- Closes the open outer pocket of a track robot's road wheel, so that mud can't pack in and unbalance or load it.
- Datum: wheel axis and the hub's outer face.
- The hub face is a flat ring from 49 to 58 mm diameter. The pocket behind it is 24 mm deep.
- The rim's bore is 116 mm diameter and runs 8 mm past the hub face. Nothing may stand out beyond the rim.
- A bearing cap of 47.1 mm diameter stands up through the middle and must stay removable.
- The wheel is anodised aluminium and turns at up to about 200 rpm.
- Wet grit, mud and hose washing; no other load.
- Ten wheels per robot, so 1,200 pieces a year.

Only mud and wash water press on this piece, so a flat ring of sheet is enough. I take 1.5 mm 5052, which resists corrosion and matches the wheel, and cut it by laser. At 1,200 a year of a plain ring, that avoids a blanking tool.

The outside is 115.6 mm, which leaves 0.2 mm all round in the rim for adhesive to seal. The bore is 47.6 mm. It clears the bearing cap by about 0.27 mm a side, so the cap can be drawn with the cover in place. The ring rests on the hub face over a 4.5 mm wide land and is bonded there. Screws would need threads in a narrow hub and would collect dirt. With 1.5 mm of thickness it lies 6.5 mm inside the rim's face, out of the way of stones.

The part in CadQuery (millimetres):

```python
"""Wheel cover."""

import cadquery as cq

ROAD_R = 66
WHEEL_RIM = 8

B6204 = (20, 47, 14)


def make_ring(bore, d, high):
    return cq.Workplane("XY").circle(d / 2).circle(bore / 2).extrude(high)


def make_wheel_cover():
    """Bonded into a road wheel's outer pocket, to keep the mud out."""
    return make_ring(B6204[1] + 0.6, 2 * (ROAD_R - WHEEL_RIM) - 0.4, 1.5)


result = make_wheel_cover()
```
